Design the housing section that carries a robot tool's two gear motors above their lead screws. Heights are from its lower face; x points to 0°.

- Below: 124 mm seat, 2 mm deep; sixteen M3 threads on a 136 mm circle, evenly spaced, one of them at 14°.
- Above, at 76 mm: can with a 123.9 mm spigot, 1.8 mm long, and sixteen M4 screws directly over the M3. The M3 are tightened first, from above.
- Motors: faces at 74 mm, shafts down, on the axis and 40 mm off it at 60°. Each has a 22 mm boss and four M3 on 28 mm.
- Three M5 screws at radius 46 mm (0, 120, 240°) hang the mechanism, up to 1,800 N each. It reaches 58.5 mm from the axis.
- Coupling set screws at 44 and 58 mm are turned from 180° (axis) and 60°.
- M3 standoffs at (47.3, −18.1), (−39.3, 31.9), (−3.9, −50.8), (−42.1, −28.8).
- Wire grommet, 6 mm hole, 1.5 mm panel, at radius 53 mm, −40°.

Motors and hanging mechanism both need a floor, so the section is a cup with its deck at the top. It is turned from 6061-T6, which keeps the spigot, the upper seat and the central motor bore on one axis; milling and drilling follow.

The deck is 6 mm thick and its top lies 2 mm below the flange face. That one surface is both the motors' seat and the floor of the can's spigot seat. An M5 screw pulls 13 mm inside the wall: 1,800 N × 13 mm over some 40 mm of deck width is about 100 MPa.

The bore is 118 mm and the wall 3 mm. Six windows, 30 × 52 mm, span heights 12 to 64 mm, and two of them face the coupling screws. The M4 threads go right through the upper flange, so a 2.5 mm key passes down them to the M3 screws. Round the grommet the deck is counterbored to 1.5 mm.

CAD program (CadQuery, mm):

```python
"""Middle section."""

import math
import cadquery as cq

CLEAR = {2: 2.4, 2.5: 2.9, 3: 3.4, 4: 4.5, 5: 5.5, 8: 9}  # clearance holes
SPIGOT_PLAY, SPIGOT_H, SPIGOT_SEAT = 0.08, 1.8, 2
LEAD = 0.3  # lead-in chamfers
HOUSING_A = -104
MIDDLE_Z = 177
CAN_Z = 253
MIDDLE_H = CAN_Z - MIDDLE_Z
SHELL_R, BORE_R, FLANGE_R, BOLT_R = 62, 59, 72.5, 68
FLANGE_T = 7
SLOT_AS = (0, 120, 240)
PORT_W, PORT_H, PORT_R, PORTS = 30, 52, 8, 6  # windows, closed with adhesive film after assembly
DECK_T = 6
ARMS = 16
ARM_STEP = 360 / ARMS
ARM_AS = [ARM_STEP * k - HOUSING_A for k in range(ARMS)]
LIFT_A, LIFT_R = 60, 40  # the lift screw
GUIDE_R = 46
MOTOR_BOSS_D = 22
MOTOR_PCD = 28
MOTOR_SEAT_D = MOTOR_BOSS_D + 0.1
BOARD_A = 150
BOARD_HOLES = [(-50, -8), (50, -8), (-22, 46), (22, 46)]
WIRE_WAY_A = -40
WIRE_WAY_R = 53
GROMMET_HOLE = 6
GROMMET_PANEL = 1.5
GROMMET_SEAT_D = 11


def polar(r, a):
    return (r * math.cos(math.radians(a)), r * math.sin(math.radians(a)))


def turned(point, a):
    (x, y), (c, s) = point[:2], polar(1, a)
    return (x * c - y * s, x * s + y * c, *point[2:])


def radial_plane(a, r, z):
    """A sketch plane on the housing's side: x along the wall, y upward."""
    return cq.Plane(origin=(*polar(r, a), z), xDir=(*polar(1, a + 90), 0), normal=(*polar(1, a), 0))


PORT_AS = [360 / PORTS * n for n in range(PORTS)]
LIFT_AT = polar(LIFT_R, LIFT_A)
GUIDES = [polar(GUIDE_R, a) for a in SLOT_AS]
DRIVES = [(0, 0), LIFT_AT]
BOLTS = [polar(BOLT_R, a) for a in ARM_AS]
MOTOR_SCREWS = [turned((x + u, v), LIFT_A) for x in (0, LIFT_R) for u, v in (polar(MOTOR_PCD / 2, 45 + 90 * n) for n in range(4))]
STANDOFFS = [turned(p, BOARD_A) for p in BOARD_HOLES]
WIRE_WAY = polar(WIRE_WAY_R, WIRE_WAY_A)


def spigot(bore_r):
    """The section of a spigot under a flange, from the bore outward."""
    r = bore_r - SPIGOT_PLAY / 2
    return [(BORE_R, -SPIGOT_H), (r - LEAD, -SPIGOT_H), (r, LEAD - SPIGOT_H), (r, 0), (FLANGE_R, 0)]


def top_flange(high):
    """The section of a flange with the seat for a spigot, from the shell upward."""
    return [(SHELL_R, high - FLANGE_T), (FLANGE_R, high - FLANGE_T), (FLANGE_R, high), (SHELL_R + LEAD, high), (SHELL_R, high - LEAD), (SHELL_R, high - SPIGOT_SEAT)]


def port():
    return cq.Sketch().rect(PORT_W, PORT_H).vertices().fillet(PORT_R)


deck = MIDDLE_H - SPIGOT_SEAT
middle = (
    cq.Workplane("XZ")
    .polyline([*spigot(SHELL_R), (FLANGE_R, FLANGE_T), (SHELL_R, FLANGE_T), *top_flange(MIDDLE_H),
               (0, deck), (0, deck - DECK_T), (BORE_R, deck - DECK_T)])
    .close()
    .revolve(360, (0, 0, 0), (0, 1, 0))
)
for a in PORT_AS:
    middle = middle.cut(cq.Workplane(radial_plane(a, SHELL_R + 1, MIDDLE_H / 2)).placeSketch(port()).extrude(-10))

middle = (
    middle.copyWorkplane(cq.Workplane("XY", origin=(0, 0, FLANGE_T)))
    .pushPoints(BOLTS)
    .hole(CLEAR[3], FLANGE_T)
)
middle = (
    middle.copyWorkplane(cq.Workplane("XY", origin=(0, 0, MIDDLE_H)))
    .pushPoints(BOLTS)
    .hole(4, FLANGE_T)  # the key for the M3 screws below passes through these threads
)

deck_plane = cq.Workplane("XY", origin=(0, 0, deck))
for places, d in ((MOTOR_SCREWS, CLEAR[3]), (GUIDES, CLEAR[5]), (STANDOFFS, 3)):
    middle = middle.copyWorkplane(deck_plane).pushPoints(places).hole(d, DECK_T)
middle = (
    middle.copyWorkplane(deck_plane)
    .pushPoints(DRIVES)
    .cskHole(MOTOR_SEAT_D, MOTOR_SEAT_D + 2 * LEAD, 90, DECK_T)
)
middle = (
    middle.copyWorkplane(deck_plane)
    .pushPoints([WIRE_WAY])
    .cboreHole(GROMMET_HOLE, GROMMET_SEAT_D, DECK_T - GROMMET_PANEL, DECK_T)
)

result = middle
```
